An 80 mm butterfly valve for water at up to 110 °C and 16 bar, tested at 24 bar, needs a body that is clamped 46 mm face to face between PN16 flanges, and that four of their eight M16 bolts, on a 160 mm circle, can carry during fitting. Measured from the pipe's axis, a folded-in rubber seat grips a land of 90 mm bore, 34 mm wide, with lips out to 104 mm diameter; bearings 16.05 mm across sit from 45 to 65 mm above and below and take 7.5 kN from a stem ending 66 mm below; packing 17.6 mm across fills 103.2 to 137.2 mm, under a 24 mm washer and a 25 mm bore circlip that hold back 385 N. An actuator with an ISO 5211 F05 base (35 mm recess, four M6 threads on 50 mm) rests at 142 mm; 5,000 a year.

Ring, neck, top flange and bolt loops are one shape that no bar or plate comes near, so I investment cast it in 316 stainless steel and machine only the fitting faces and bores.

- **Ring:** 116 mm outside leaves 13 mm at the land and 6 mm beside it, where the 24 bar test gives 2.4 × 52 / 6 = 21 MPa.
- **Stem bore:** 16 mm, drilled in line through both bearing seats. It ends blind at 68 mm, 2 mm below the stem, so the foot needs no seal.
- **Neck:** the bore widens to 17.5 mm at 103.2 mm, a shoulder for the packing, then to 25 mm for the washer. A 1.3 mm groove takes the circlip.
- **Top:** a 9 mm flange with four 7 mm holes, and a 34.9 mm spigot, 2.5 mm high, that centres the actuator.
- **Loops:** four, 6 × 5.5 mm in section, each round one M16 bolt.

The part in build123d (millimetres):

```python
"""Valve body."""

from math import radians, sqrt, tan
from build123d import *

LEAD_IN = 0.6
SLIP = 0.1
F05_CIRCLE = 50
F05_SPIGOT = 35


def corners(x, y):
    return [(x, y), (-x, y), (-x, -y), (x, -y)]


F05_HOLES = corners(F05_CIRCLE / sqrt(8), F05_CIRCLE / sqrt(8))
RING_W = 46
RING_D = 116
LAND_D = 90
LAND_W = 34
SEAT_D = 104
NECK_TOP, BOSS_END, FLANGE_D, FLANGE_T, FLANGE_HOLE, SPIGOT_H = 142, 89, 74, 9, 7, 2.5
LOOP_SIDE = [(45, 22), (72.5, 57)]  # the loops clear M16 bolts on a circle of 160
LOOPS = [LOOP_SIDE + [(35, 89), (12, 88), (12, 52)], [(y, -z) for y, z in LOOP_SIDE + [(33, 92), (13, 80), (13, 52)]]]
NECK_BORE = 16
BORE_FLOOR = -68
BUSH_D = 17.5
BUSH_L = 15
STEM_GLAND_W = 4
RETAINER_D, RETAINER_Z = 25, NECK_TOP - 4.8  # a circlip and a washer keep stem and packing from blowing out
NECK_GROOVE = (26.2, NECK_TOP - 0.6, 1.3)
BUSH_TOPS = [RETAINER_Z - BUSH_L - STEM_GLAND_W, RETAINER_Z]
PACKING_DEPTH = NECK_TOP - BUSH_TOPS[0] + BUSH_L
UP, DOWN = (Align.CENTER, Align.CENTER, Align.MIN), (Align.CENTER, Align.CENTER, Align.MAX)
CUT, KEEP = Mode.SUBTRACT, Mode.INTERSECT


def on(plane, points, lift=0):
    """Places on a face."""
    return [plane.location * Pos(u, v, lift) for u, v in points]


def bore(d, depth):
    Cylinder(d / 2, depth, align=DOWN, mode=CUT)


def cored(d, depth, draft=3):
    Cone(d / 2 - depth * tan(radians(draft)), d / 2, depth, align=DOWN, mode=CUT)


def lead_in(d):
    cored(d + 2 * LEAD_IN, 2 * LEAD_IN, 30)


def turned(outline, grooves=()):
    """A round piece along Z from (diameter, z) points, less grooves (root, start, width)."""
    with BuildPart() as p:
        with BuildSketch(Plane.XZ):
            Polygon((0, outline[0][1]), *[(d / 2, z) for d, z in outline], (0, outline[-1][1]), align=None)
            for root, z, width in grooves:
                with Locations((root / 2, z)):
                    Rectangle(root, width, align=Align.MIN, mode=CUT)
        revolve(axis=Axis.Z)
    return p.part


def bolt_loop(points):
    with BuildPart() as p:
        with BuildLine(Plane.YZ) as path:
            FilletPolyline(*points, radius=12)
        with BuildSketch(Plane(path.line @ 0, (1, 0, 0), path.line % 0)):
            RectangleRounded(6, 5.5, 2)
        sweep(path=path.line)
    return p.part


def valve_blank(stock):
    with BuildPart() as p:
        with BuildSketch(Plane.XZ):
            RectangleRounded(25, 48, 3)
        extrude(amount=RING_D, both=True)
        Cylinder(RING_D / 2 + 2.5, RING_W, rotation=(0, 90, 0), mode=KEEP)
        Cylinder(RING_D / 2, RING_W + 2 * stock, rotation=(0, 90, 0))
        chamfer([p.edges().sort_by(Axis.X)[k] for k in (0, -1)], 0.8 + stock)
        Cylinder(RING_D / 2 + 1.5, 4, rotation=(0, 90, 0))  # rib between the loops
        with BuildSketch(Plane.XY.offset(-BOSS_END)) as neck:
            Rectangle(25, 20)
            fillet(neck.vertices(), 2)
            Circle(12)
            RectangleRounded(4, 28, 1.5)
        extrude(amount=BOSS_END + NECK_TOP)
        for z, height, size in ((94, 26, (27, 22)), (50, 10, (32, 25))):  # marking pad and foot of the neck
            with BuildSketch(Plane.XY.offset(z)):
                RectangleRounded(*size, 1.5)
            extrude(amount=height)
        with PolarLocations(0, 2):
            add([bolt_loop(points) for points in LOOPS])
        top, spigot = NECK_TOP + stock, F05_SPIGOT - SLIP + 2 * stock
        add(turned([(FLANGE_D - 2, NECK_TOP - FLANGE_T), (FLANGE_D, NECK_TOP - FLANGE_T + 1), (FLANGE_D, top), (spigot, top), (spigot, top + SPIGOT_H)]))
        Cylinder(LAND_D / 2 - stock, RING_D, rotation=(0, 90, 0), mode=CUT)
        with Locations(Plane.YZ, Plane.ZY), Locations((0, 0, LAND_W / 2 + stock)):
            Cylinder(SEAT_D / 2 - stock, RING_W, align=UP, mode=CUT)
    return p.part


with BuildPart() as p:
    add(valve_blank(0))
    with Locations((0, 0, BORE_FLOOR)):
        Cylinder(NECK_BORE / 2, 2 * NECK_TOP, align=UP, mode=CUT)
    with Locations((0, 0, NECK_TOP + SPIGOT_H)):
        bore(BUSH_D, PACKING_DEPTH + SPIGOT_H)
        bore(RETAINER_D, NECK_TOP + SPIGOT_H - RETAINER_Z)
    with Locations((0, 0, RETAINER_Z)):
        lead_in(BUSH_D)
    with Locations((0, 0, NECK_GROOVE[1])):
        Cylinder(NECK_GROOVE[0] / 2, NECK_GROOVE[2], align=UP, mode=CUT)
    with Locations(on(Plane.XY, F05_HOLES, NECK_TOP)):
        bore(FLANGE_HOLE, FLANGE_T)

result = p.part
```
